An underwater inspection vehicle keeps its electronics dry in a round housing, and this part is its wall. Two end closures stand with their shoulders 420 mm apart; each enters by a spigot of 83.9 mm diameter, 16 mm long, with two O-rings of 2 mm cord on groove floors of 80.9 mm. At 305 m depth the sea presses with 31 bar all round and pushes each closure in with 17 kN. Inside, an equipment tray slides in on metal runners of 40.96 mm radius, which must lie on the wall to give off heat yet never scratch a sealing surface. Plastic glides of 40.7 mm radius go 27 mm ahead of the runners and carry them in. Outside, support rings of 90.6 mm bore slide over it. The closures' shoulders must make electrical contact with it. Salt water; 50 a year.

Drawn 6061-T6 tube of 90 × 4 mm fits the support rings and leaves an 82 mm bore for the runners. Buckling governs: 2E/(1−ν²) × (4/86)³ is about 150 bar, against 31.

I bore a seat of 84 mm, 17 deep, in each end. Over a groove floor of 80.9 that leaves 1.55 mm for a 2 mm cord, a squeeze of 22%. The seat lies 1 mm deeper than the bore, so runners pass clear of it once their glides lie in the bore, 20 mm from the tube's end, and a 3 mm ramp leads them on. The wall left there is 3 mm, with a hoop stress of 3.07 × 90/(2 × 3) = 46 MPa. A lead-in of 0.5 × 1.8 mm eases the O-rings in.

The end faces, from 85 to 89 mm, take 17 kN at 31 MPa. They and the bore are masked when the tube is anodised, one for earth, the other for heat.

CAD program (CadQuery, mm):

```python
"""Hull tube."""

import cadquery as cq

LEAD_IN = 0.5
HULL_HALF = 210
HULL_D = 90
HULL_BORE, SEAL_BORE, SEAL_DEPTH = 82, 84, 17  # the wall buckles at 150 bar, five times the diving depth
SEAL_LEAD = (0.5, 1.8)  # radial and axial size of the lead-in for the O-rings
SEAT_RAMP = 3  # each seal seat lies 1 deeper than its bore, so that what slides in the bore passes clear of it; this ramp joins them


def sealed_tube(d, inside, seat, depth, half):
    """Corners of a tube with a seal seat and a lead-in at each end."""
    end = [
        (d / 2, half - LEAD_IN),
        (d / 2 - LEAD_IN, half),
        (seat / 2 + SEAL_LEAD[0], half),
        (seat / 2, half - SEAL_LEAD[1]),
        (seat / 2, half - depth),
        (inside / 2, half - depth - SEAT_RAMP),
    ]
    return end + [(r, -z) for r, z in reversed(end)]


HULL_PROFILE = sealed_tube(HULL_D, HULL_BORE, SEAL_BORE, SEAL_DEPTH, HULL_HALF)

result = cq.Workplane("XZ").polyline(HULL_PROFILE).close().revolve(360, (0, 0, 0), (0, 1, 0))
```
